In a robotic fish, a roller on a crank drives the tail's fork from side to side. This part links the two: the roller runs up and down in it and pushes it sideways.
- Roller: 16 mm diameter, moving up to 25 mm above and below the middle. Its flange ahead of the part and its circlip behind it stand 12.2 mm apart. It must run with little play, as each reversal is a knock.
- Fork: two bushes on one vertical axis, for 6 mm pins, with their flanges 78 mm apart. The part turns up to 24.6° each way in them while the roller keeps it square.
- The pins go in from outside once the part is in the fork, and must then stay fixed in it.
- Peak side load 1.3 kN, with the roller at the middle; 3.5 beats a second.
- The crank's face lies 10 mm ahead of the pins' axis.
- Runs in pool water without a seal. Make two a year.

A hard track that lives in water points to stainless 420. It is milled, reamed and tapped soft; then the slot's flanks are hardened by induction and ground, so the threads stay workable.

The slot is 16.08 mm wide, which gives the roller 0.08 mm of play. It is 67 mm long: the roller needs 2 × (25 + 8) = 66. The block is 77.8 mm long and turns between the bush flanges with 0.1 mm at each end.

At 12 mm thick it has 0.2 mm of play between the roller's flange and circlip, and keeps 4 mm from the crank's face. Each side rail is 6 mm deep. Taken as a beam built in at both ends, it sees 1.3 kN × 67 / 8 = 11 N m, or about 153 MPa.

A 6 mm bore through each end takes a pin from outside. An M3 set screw from the side locks each pin, so the turning happens in the bushes and not in the steel.

The part in CadQuery (millimetres):

```python
"""Slideway, lying flat about its middle: x runs up the fish along the pins' axis, and z ahead to the crank."""

import cadquery as cq

SLIDEWAY, SLOT_W, SLOT_L = (77.8, 28, 12), 16.08, 67
SWIVEL_SCREW_AT = (SLIDEWAY[0] + SLOT_L) / 4
SWIVEL_PIN = (6, 12)
SIDES = (-1, 1)

SWIVEL_SCREWS = [(side * SWIVEL_SCREW_AT, 0) for side in SIDES]

slideway = (
    cq.Workplane("XY")
    .box(*SLIDEWAY)
    .edges("|Z")
    .fillet(1)
    .faces(">Z")
    .workplane(centerOption="CenterOfMass")
    .slot2D(SLOT_L, SLOT_W)
    .cutThruAll()
    .faces(">X")
    .workplane(centerOption="CenterOfMass")
    .hole(SWIVEL_PIN[0])
    .faces(">Y")
    .workplane(centerOption="CenterOfMass")
    .pushPoints(SWIVEL_SCREWS)
    .hole(3, SLIDEWAY[1] / 2)
)

result = slideway
```
